Hold a micro camera, 19 mm wide with an M2 screw in each side, so that a pilot can set its tilt by hand from level to 40 degrees up. The holder turns between two walls, each 2 mm thick, with inner faces 27.5 mm apart and 7.4 mm pivot holes. Each wall also has a curved slot, 3.2 mm wide and 8.5 mm from the pivot, running 40 degrees down from directly aft, through which an M3 screw clamps the holder. The floor is 13 mm below the pivot and the lid 17 mm above; ahead is a window at least 25 mm wide, open at the bottom. The camera's own screws must stay reachable from outside the walls. Flown outdoors, 3,000 a year.

The camera slides from the front into a square collar, 19.5 mm inside at the pivot and slightly wider toward both ends for draft. I mould it in PA6-GF30, parted through its axles, with a slide on each side.

The collar is 9 mm deep with bars of 1.8 mm above and below. Its lower corner is then 12.3 mm from the pivot and clears the floor, 13 mm below, at every tilt. At 24.5 mm wide it also swings through the front window.

Each cheek is 4 mm thick and has a flat face that meets its wall. A stub axle of 7 mm carries on through the wall's hole. It is hollow, 4.4 mm wide, so the head of the camera's M2 screw and its key go in through it. Beside it, 8.5 mm away, a threaded insert takes the M3 clamp screw. The cradle is the same above and below its pivot, so it fits either way up.

The part in build123d (millimetres):

```python
"""Camera cradle. A collar that the camera slides into from the front; a hollow stub axle and a threaded insert on each cheek. It fits either way up."""

from build123d import *

M2_CLEAR = 2.2
DRAFT, DEEP_DRAFT = 1, 0.5  # degrees; the smaller one in the collar's opening
EDGE_CHAMFER = 0.3  # on moulded ends
INSERT_D = 4
CAMERA_W = 19.5
PIVOT_D = 7
TILT_R = 8.5  # pivot to clamp screw
CHEEK_T, CHEEK_ROOT_R, CHEEK_END_R = 4, 4.3, 4
BAR_T, BAR_W, COLLAR_T = 1.8, 9, 2.5  # the collar swings through the lens window
CAMERA_HEAD_D, CAMERA_HEAD_DEPTH = 4.4, 4  # the camera's screws go in through the stub axles
CAMERA_PLATE_T = 2
CRADLE_X = CAMERA_W / 2 + CHEEK_T
MOUNT_X = CRADLE_X + CAMERA_PLATE_T
ON_FLOOR = (Align.CENTER, Align.CENTER, Align.MIN)
HANGING = (Align.CENTER, Align.CENTER, Align.MAX)


def cradle_holes():
    """Through the right cheek: a seat for the insert, and the way to the camera's own screw."""
    inside = Plane.YZ.offset(CAMERA_W / 2)
    with BuildPart() as holes:
        with Locations(inside):
            Cylinder(M2_CLEAR / 2, CHEEK_T, align=ON_FLOOR)
            with Locations((0, 0, CHEEK_T + CAMERA_PLATE_T)):
                Cylinder(CAMERA_HEAD_D / 2, CAMERA_HEAD_DEPTH, align=HANGING)
            with Locations((TILT_R, 0)):
                Cylinder(INSERT_D / 2, CHEEK_T, align=ON_FLOOR)
    return holes.part


def cradle_opening():
    """Narrowest at the pivot, where the camera is screwed."""
    with BuildPart() as opening:
        with BuildSketch(Plane.XZ):
            Rectangle(CAMERA_W, CAMERA_W)
        extrude(amount=2 * BAR_W, both=True, taper=-DEEP_DRAFT)
    return opening.part


with BuildPart() as cradle:
    with BuildSketch(Plane.XZ):
        RectangleRounded(CAMERA_W + 2 * COLLAR_T, CAMERA_W + 2 * BAR_T, COLLAR_T)
    extrude(amount=BAR_W / 2, both=True, taper=DRAFT)
    with BuildSketch(Plane.YZ):
        flank = (CHEEK_ROOT_R - CHEEK_END_R) * CHEEK_END_R / TILT_R
        with BuildLine():
            ThreePointArc((0, CHEEK_ROOT_R), (-CHEEK_ROOT_R, 0), (0, -CHEEK_ROOT_R))
            Line((0, -CHEEK_ROOT_R), (TILT_R + flank, -CHEEK_END_R))
            ThreePointArc((TILT_R + flank, -CHEEK_END_R), (TILT_R + CHEEK_END_R, 0), (TILT_R + flank, CHEEK_END_R))
            Line((TILT_R + flank, CHEEK_END_R), (0, CHEEK_ROOT_R))
        make_face()
    extrude(amount=CRADLE_X, both=True)
    Cylinder(PIVOT_D / 2, 2 * MOUNT_X, rotation=(0, 90, 0))
    chamfer(cradle.edges().group_by(Axis.X)[0] + cradle.edges().group_by(Axis.X)[-1], EDGE_CHAMFER)
    add([cradle_holes(), cradle_holes().mirror(Plane.YZ)], mode=Mode.SUBTRACT)
    add(cradle_opening(), mode=Mode.SUBTRACT)

result = cradle.part
```
